An upright member carries a motorised syringe up and down inside a robot's head. Positions are (x, z) from the middle of its lower edge.

- Roller studs M4: (±27, 203), (±27, 297); left pair eccentric, nuts behind.
- Syringe drive, axis 5 mm before the front face: bearing block z 197–209, motor plate z 228–234, both 26 wide, M3 at x ±9; motor 22 across, to z 279; nut 18 wide, z 107–197. Thrust 50 N.
- Syringe holder: magnets 8 × 4 at (6, 33), (7, 70), (7, 81); 3 mm pins at (±10, 7).
- Three 3 mm guide rods, 5.45 behind the front face: x −19.5, −5, 19.5. The middle one's collar, 10.4 × 7.4, travels z 60–95. The left one's lug, x −32.2 to −15.5 and 7 deep, travels z 60–113; the right one rises to z 165. Their cover, behind, is 48 × 60 × 3, with M3 at (±12, 18), (±12, 48).
- Lift motor's bracket on top: M3 at x ±6.
- Brake bolt (25, 220); lock pin (−24, 99); circuit board (±17.5, 258); cable bush 18 × 5 at (−4, 292); cord pulley, left edge, z 7.
- Lower stop: M4 screw from behind at (16.5, 206.5). Cable guide, behind: M2.5 at (−8, 217), (−8, 275). M2.5 screws of the brake (21, 215.2), (29, 225.2), of the lock (−28, 116), (−17, 124) and of a Hall switch (26, 122).
- Room: 68 wide.
- 100 yearly.

One plate can hold every axis parallel, so I mill it from 6061-T6 flat bar, 66 × 307 × 10 mm, and anodise it.

The motor's radius is 11 mm and its axis lies 5 mm out, so it reaches 6 mm into the plate. The bay for it is 7 mm deep, which leaves 3 mm for countersunk screws from behind. The bay is 26.1 mm wide, and its walls are finished within 0.02 mm. Bearing block and motor plate have 0.1 mm of play between them, so both must be pressed against the same wall while they are screwed down. That puts them in one line, so that the screw doesn't fight its coupling.

Below the bay, a groove 18.1 mm wide and 3 mm deep keeps the nut from turning. It starts at z 101. The collar's pocket, 8.3 mm deep from behind, ends at z 97; if the two overlapped, they would break through.

The guide rods run in slots 3.1 mm wide, open to the rear under a recess for a cover. The eccentric rollers' nuts sit in notches 4 mm deep. The lower end narrows to 55 mm, so that the pulley stays within the room.

CAD program (CadQuery, mm):

```python
"""Slide."""

import math
import cadquery as cq

PITCH = {2: 0.4, 2.5: 0.45, 3: 0.5, 4: 0.7, 5: 0.8, 6: 1.0}
CLEARANCE = {2: 2.4, 2.5: 2.9, 3: 3.4, 4: 4.5, 5: 5.5, 6: 6.6}
COUNTERBORE = {2: 4.2, 2.5: 5, 3: 6, 4: 8}
CAP_HEAD = {2: (3.8, 1.5), 2.5: (4.5, 2), 3: (5.5, 2.5), 4: (7, 3)}  # ISO 4762: across, key
SUNK = 0.3  # a cap screw's head lies this far under the face
PLAY = 0.1
MOTOR_FLANGE = 6
MODULE = 1
TOOTH = math.pi * MODULE
RACK_BACK = 7
SMALL_ROLLER = {"d": 13, "w": 6, "rod": 4, "reach": 7.5, "stud": 4}
BUFFER = (8, 3)
STRONG_MAGNET = (8, 4)
ROD_MAGNET = (3, 6)
FLAT_SLOT = (5, 18)
HEAD_X = -335
ARM_AT = (HEAD_X, -4, 364)
HEAD_AT = (HEAD_X, ARM_AT[1], 256)
HEAD_BACK = 3
STOP_BAR = ((0, 19), 8.5, (1, 9))
SLIDE_AT, SLIDE_W, SLIDE_TIP_W, SLIDE_STEP, SLIDE_H, SLIDE_T = (HEAD_X, HEAD_AT[1] - 22, 65), 66, 55, 78, 307, 10
CABLE_GUIDE, CABLE_GUIDE_SCREWS, SLIDE_CABLE = ((-12, -4), 8, (145, 290.5)), (217, 275), (-4, 292)  # the Z cable rolls on edge, between this bar and the head's left side
SLIDE_RELIEF, RELIEF_DEEP = [(-SLIDE_W / 2, 149), (-22, 149), (-9, 163), (-9, 190), (-SLIDE_W / 2, 190)], 0.6
SLIDE_EDGE_SCREWS = [(SLIDE_T / 2, z) for z in (143, 155)]
Z_ROLLER_X, Z_ROLLER_Z, NUT_NOTCH = 27, (203, 297), (12, 4)  # the eccentric rollers' nuts lie under the slide's back
Z_TEETH = 14
Z_SHIFT = 0.3
Z_PITCH_R = MODULE * Z_TEETH / 2
Z_MOTOR = (19, HEAD_AT[1] - HEAD_BACK - RACK_BACK - Z_PITCH_R - Z_SHIFT * MODULE - SLIDE_AT[1], SLIDE_H + 20)
Z_MOUNT_SCREWS = [(-6, 5), (6, 5)]
Z_STOP = (16.5, HEAD_AT[2] + STOP_BAR[2][1] + BUFFER[1] + CAP_HEAD[4][0] / 2 - SLIDE_AT[2])
BRAKE_AT = (25, Z_MOTOR[2] - 34 * TOOTH)
BRAKE_BOLT_D = 3
BRAKE_SCREWS = [(BRAKE_AT[0] + 4 * s, BRAKE_AT[1] + 5 * s) for s in (-1, 1)]
PLUNGER_TRAVEL = 60
NUT_W = 18
NUT_Z = (107, 127)
NUT_HORN = 10
GROOVE_FROM = 101
GROOVE_DEPTH = 3
BLOCK_Z, BLOCK_W, BLOCK_H, BAY = NUT_Z[1] + NUT_HORN + PLUNGER_TRAVEL, 26, 12, (7, 286)  # the bay's depth and top
BAY_W = BLOCK_W + PLAY
PLUNGER_MOTOR_Z = BLOCK_Z + BLOCK_H + 25
BAY_SEATS = (BLOCK_Z + BLOCK_H / 2, PLUNGER_MOTOR_Z - MOTOR_FLANGE / 2)  # the middles of bearing block and motor plate
BAY_SCREWS = [(x, z) for x in (-9, 9) for z in BAY_SEATS]
HOLDER_PINS = [(-10, 7), (10, 7)]
HOLDER_MAGNETS = [(6, 33), (7, 70), (7, 81)]
GUIDE_SLOT = 3.1
GUIDE_COVER = (48, 3, 60)
GUIDE_Y = SLIDE_T - GUIDE_COVER[1] - GUIDE_SLOT / 2
GUIDE_X, UPPER_X, GUIDE_TRAVEL, UPPER_TRAVEL = 19.5, -5, 41, 29
GUIDE_ROD_Z = (-52, 72)
UPPER_ROD_Z = (-36, 66)
COLLAR_POCKET = (10.5, 7.5)
COVER_SCREWS = [(x, z) for x in (-12, 12) for z in (18, 48)]
PULLEY = (3, 7)
SOLENOID_SCREWS = [(-28, 116), (-17, 124)]
SOLENOID_PIN = (-24, 99)
GUIDE_HALL, SENSOR_ROD_TOP = (26, 122), 118  # its magnet leaves the switch when the guide lands
HEAD_BOARD_Z = 258
HEAD_BOARD_HOLES = [(-17.5, 0), (17.5, 0)]


def both(width, middle=0):
    return middle - width / 2, middle + width / 2


def tap_drill(size):
    return round(size - PITCH[size], 2)


def block(xs, ys, zs, r):
    """A block whose edges along Y are rounded."""
    return (
        cq.Workplane("XY", origin=(xs[0], ys[0], zs[0]))
        .box(xs[1] - xs[0], ys[1] - ys[0], zs[1] - zs[0], centered=False)
        .edges("|Y")
        .fillet(r)
    )


def tapped(body, face, points, size, depth):
    """A blind thread, drilled two pitches deeper."""
    return (
        body.copyWorkplane(face)
        .pushPoints(points)
        .cboreHole(tap_drill(size), size, depth, depth + 2 * PITCH[size])
    )


def z_rollers(side):
    return [(side * Z_ROLLER_X, z) for z in Z_ROLLER_Z]


def head_board_posts():
    return [(x, HEAD_BOARD_Z + z) for x, z in HEAD_BOARD_HOLES]


def cable_guide_screws():
    return [(sum(CABLE_GUIDE[0]) / 2, z) for z in CABLE_GUIDE_SCREWS]


def make_slide():
    cover_w, cover_t, cover_h = GUIDE_COVER
    floor, lug_top = GUIDE_Y - COLLAR_POCKET[1] / 2, GUIDE_ROD_Z[1] + GUIDE_TRAVEL
    side = [(SLIDE_TIP_W / 2, 0), (SLIDE_TIP_W / 2, SLIDE_STEP - 4), (SLIDE_W / 2, SLIDE_STEP), (SLIDE_W / 2, SLIDE_H)]
    front = cq.Workplane("XZ")
    rear = cq.Workplane("ZX", origin=(0, SLIDE_T, 0))  # takes (z, x)

    slide = cq.Workplane("XZ").polyline(side + [(-x, z) for x, z in side[::-1]]).close().extrude(-SLIDE_T)

    # Front: the nut's groove, the bay of the plunger drive, seats of the holder and holes of the fittings
    slide = (
        slide.cut(block(both(NUT_W + PLAY), (0, GROOVE_DEPTH), (GROOVE_FROM, BLOCK_Z + 10), 3.2))
        .cut(block(both(BAY_W), (0, BAY[0]), (BLOCK_Z - 3.5, BAY[1]), 3.2))  # its floor and one wall, which both pieces are pressed against, hold motor and lead screw in line
        .cut(block(both(FLAT_SLOT[1], SLIDE_CABLE[0]), (0, SLIDE_T), both(FLAT_SLOT[0], SLIDE_CABLE[1]), 2))
        .cut(cq.Workplane("XZ").polyline(SLIDE_RELIEF).close().extrude(-RELIEF_DEEP))
    )
    slide = (
        slide.copyWorkplane(front)
        .pushPoints(HOLDER_MAGNETS).hole(STRONG_MAGNET[0] + 0.1, STRONG_MAGNET[1])
        .pushPoints(HOLDER_PINS).hole(3.1)
        .pushPoints(z_rollers(1)).hole(SMALL_ROLLER["stud"])
        .pushPoints(z_rollers(-1)).hole(SMALL_ROLLER["stud"] + 0.1)
        .pushPoints(SOLENOID_SCREWS + [GUIDE_HALL]).hole(2.5)
        .pushPoints([SOLENOID_PIN]).hole(3.4)
        .pushPoints([BRAKE_AT]).hole(BRAKE_BOLT_D + 0.2)
        .pushPoints(head_board_posts() + COVER_SCREWS).hole(3)
        .pushPoints([Z_STOP]).hole(4)
        .pushPoints(cable_guide_screws()).hole(2.5)
    )

    # Rear: the guide rods' slots under their cover, and room for their stops
    slide = slide.cut(block(both(cover_w + 0.4), (SLIDE_T - cover_t, SLIDE_T), (-5, cover_h), 3.2))
    for x, top in ((-GUIDE_X, cover_h + 5), (UPPER_X, cover_h + 5), (GUIDE_X, SENSOR_ROD_TOP + ROD_MAGNET[1] + GUIDE_TRAVEL + 3)):
        slide = slide.cut(block(both(GUIDE_SLOT, x), (GUIDE_Y - GUIDE_SLOT / 2, SLIDE_T), (-5, top), 1.52))
    slide = slide.cut(block((-SLIDE_W, 6.5 - GUIDE_X), (floor, SLIDE_T), (cover_h, lug_top), 1.6))
    slide = slide.cut(block(both(COLLAR_POCKET[0], UPPER_X), (floor, SLIDE_T), (cover_h, UPPER_ROD_Z[1] + UPPER_TRAVEL + 2), 1.6))
    for z in Z_ROLLER_Z:
        slide = slide.cut(block((-SLIDE_W, NUT_NOTCH[0] / 2 - Z_ROLLER_X), (SLIDE_T - NUT_NOTCH[1], SLIDE_T), both(NUT_NOTCH[0], z), 3.2))
    slide = (
        slide.copyWorkplane(rear)
        .pushPoints([(z, x) for x, z in BAY_SCREWS]).cskHole(CLEARANCE[3], 2.24 * 3, 90)
        .pushPoints([(z, x) for x, z in BRAKE_SCREWS]).cboreHole(CLEARANCE[2.5], COUNTERBORE[2.5], 2.5 + SUNK)
    )

    # Threads in the top and the edges
    slide = tapped(slide, cq.Workplane("XY", origin=(0, 0, SLIDE_H)), Z_MOUNT_SCREWS, 3, 8)
    slide = tapped(slide, cq.Workplane("ZY", origin=(-SLIDE_TIP_W / 2, 0, 0)), [PULLEY[::-1]], 3, 4.3)
    slide = tapped(slide, cq.Workplane("YZ", origin=(SLIDE_W / 2, 0, 0)), SLIDE_EDGE_SCREWS, 3, 7)
    return slide


result = make_slide()
```
